One phase of a servo motor enters by a single lead and must reach two coils 150° apart on the stator. The conductor stands in a plastic groove 1.3 mm wide, at 39.8 mm mean radius, between walls 4.3 mm high; heights count from the groove's floor. Seen from the rear, counter-clockwise from the right, the coil wires (1.35 mm) arrive radially at 30° and 240° and the 2.5 mm² lead at 98.7°, 6 mm left of the vertical middle line and parallel to it. All three cross above the walls and are fused in place with tongs. The groove is free from 240° through 0° to 98.7°, with 3.2° to spare at 240° and 3.8° at 98.7°. A metal bracket lies 11 mm above its floor, its ribs 5.9 mm at 15°, 45°, 315° and 345°. The phase carries 14 A steadily and 42 A at peak, shared equally by the coils, at about 125 °C. 6,000 a year.

A strip on edge needs little width in the groove and can be blanked flat, forks included, then rolled to its radius. Copper is chosen for conduction and for fusing to the wires.

The bar is 1 mm thick and 2.5 mm high. Between the lead and the first coil it carries the full 14 A, or 5.6 A/mm²; the long part to the second coil carries half. The whole ring loses only about 0.14 W.

It spans 225°, from the fork at 240° through the one at 30° to the lead's fork at 98.7°. The forks rise to 7 mm, clear of the 4.3 mm walls, so the tongs can grip them, and stop 4 mm short of the bracket, between its ribs. Their slots end 4.4 mm up, just above the walls, and are open at the top so that wires are laid in. They are 1.4 mm wide for the coil wires and 2.2 mm for the lead, between prongs of 1.2 mm.

The part in build123d (millimetres):

```python
"""Bus ring U."""

import math
from build123d import *

TEETH = 12
TOOTH_ANGLES = [90 + k * 360 / TEETH for k in range(TEETH)]
BUS_PITCH = 3.2
BUS_T = 1
BUS_H = 2.5
BUS_R = {bus: 43 - k * BUS_PITCH for k, bus in enumerate(("star", "U", "V", "W"))}
BUS_FROM = {"star": 180, "U": 240, "V": 60, "W": 0}  # the forks follow counter-clockwise from here
LEAD_ACROSS = {"U": -6, "V": 12, "W": 5}
FORK_H, FORK_FLOOR, FORK_PRONG, COIL_SLOT, LEAD_SLOT = 7, 4.4, 1.2, 1.4, 2.2
COIL_BUS = ["star", "V", "W", "star", "star", "U", "V", "star", "star", "W", "U", "star"]
CARRIER_R = 51.5


def forks(bus):
    """Angle and slot of each fork: one for each coil's end, and one for the phase's lead."""
    found = [(a, COIL_SLOT) for name, a in zip(COIL_BUS, TOOTH_ANGLES) if name == bus]
    if bus in LEAD_ACROSS:
        found.append((math.degrees(math.acos(LEAD_ACROSS[bus] / BUS_R[bus])), LEAD_SLOT))
    return sorted((BUS_FROM[bus] + (a - BUS_FROM[bus]) % 360, slot) for a, slot in found)


def fork_span(bus, angle, slot):
    half = math.degrees((slot / 2 + FORK_PRONG) / BUS_R[bus])
    return angle - half, angle + half


def bus_span(bus):
    return fork_span(bus, *forks(bus)[0])[0], fork_span(bus, *forks(bus)[-1])[1]


def curved(radius, width, z0, z1, start, end):
    """A curved wall about Z between two angles."""
    with BuildSketch(Plane.XZ.rotated((0, 0, start))) as section:
        with Locations((radius, z0)):
            Rectangle(width, z1 - z0, align=(Align.CENTER, Align.MIN))
    revolve(section.sketch, Axis.Z, end - start)


bus = "U"

r = BUS_R[bus]
with BuildPart() as bar:
    curved(r, BUS_T, 0, BUS_H, *bus_span(bus))
    for angle, slot in forks(bus):
        curved(r, BUS_T, 0, FORK_H, *fork_span(bus, angle, slot))
        with BuildSketch(Plane.YZ.rotated((0, 0, angle))):
            with Locations((0, FORK_FLOOR + FORK_H / 2)):
                SlotOverall(FORK_H, slot, 90)
        extrude(amount=CARRIER_R, mode=Mode.SUBTRACT)

result = bar.part
```
